- Blanks in a magazine are pushed forward by a sprung steel frame. This part extends the frame sideways, to back the last blanks where suction cups press on them.
- Datum: the frame's left edge. The part lies on the back of the frame, which is 4 mm thick.
- Two M6 threads in the frame, 12 and 48 mm to the right of the edge, at one height. Their screws are 8 mm long under the head.
- Reach to the left: 300 mm for wide blanks. For the narrowest, whose edge is 8 mm left of the datum, it must draw in behind the frame.
- On the right, 395 mm is free.
- Force at the tip: 40 N, from the frame's spring.
- Reset at a size change. 20 a year.

One plate that slides on two screws covers every blank width, so nothing has to be swapped.

It is 360 mm long. Its slot is 6.6 mm wide and 336 mm between end centres; less the 36 mm between the screws, that gives the 300 mm of travel. Drawn in, its tip is level with the frame's edge and its other end is 360 mm to the right, inside the free room. Two screws in one slot also keep it level.

The thickness is 4 mm: with the frame's 4 mm it uses the 8 mm screws fully, and their tips don't stand out toward the blanks.

Fully out, 40 N acts 312 mm from the outer screw. Across 60 mm less the slot that is 12,500 / 142 mm³ = 88 MPa, and the tip gives by about 7 mm. The plate also lies 4 mm behind the frame's front, so the last blank can go back about 11 mm there, nearly two blanks of 6 mm. It only goes back while the cups push it, so they stay on it. That is accepted for a backing.

It is laser-cut from S235, with 10 mm corner radii that don't snag board.

The model, in build123d:

```python
"""Follower arm."""

from functools import cache
from build123d import *

CUT = Mode.SUBTRACT
CLEARANCE = {4: 4.5, 5: 5.5, 6: 6.6, 8: 9, 10: 11, 12: 13.5, 16: 17.5, 20: 22}
FACE_T = 4


def block(x0, x1, y0, y1, z0, z1, r=0, along="z", mode=Mode.ADD):
    """A block between limits, with radius r on the edges along one axis."""
    (u0, u1, v0, v1, w0, w1), plane = {"z": ((x0, x1, y0, y1, z0, z1), Plane.XY), "x": ((y0, y1, z0, z1, x0, x1), Plane.YZ), "y": ((z0, z1, x0, x1, y0, y1), Plane.ZX)}[along]
    with BuildSketch(plane.offset(w0)) as sketch:
        with Locations(((u0 + u1) / 2, (v0 + v1) / 2)):
            RectangleRounded(u1 - u0, v1 - v0, r) if r else Rectangle(u1 - u0, v1 - v0)
    extrude(sketch.sketch, w1 - w0, dir=plane.z_dir, mode=mode)


def slot(width, length, depth, *places):
    """Slots along each place's x, with length between the centres of their ends."""
    with BuildSketch(*[Plane(place) for place in places]) as sketch:
        SlotCenterToCenter(length, width)
    extrude(sketch.sketch, depth, mode=CUT)


@cache
def make_follower_arm():
    """Backs the blanks behind the cups; it is slid in for narrow blanks.

    The origin is the middle of its right-hand end, 60 mm right of the frame's left edge when the arm is fully out; z points to the frame.
    """
    with BuildPart() as part:
        block(-360, 0, -30, 30, 0, FACE_T, 10)
        slot(CLEARANCE[6], 336, FACE_T, Pos(-180, 0))
    return part.part


result = make_follower_arm()
```
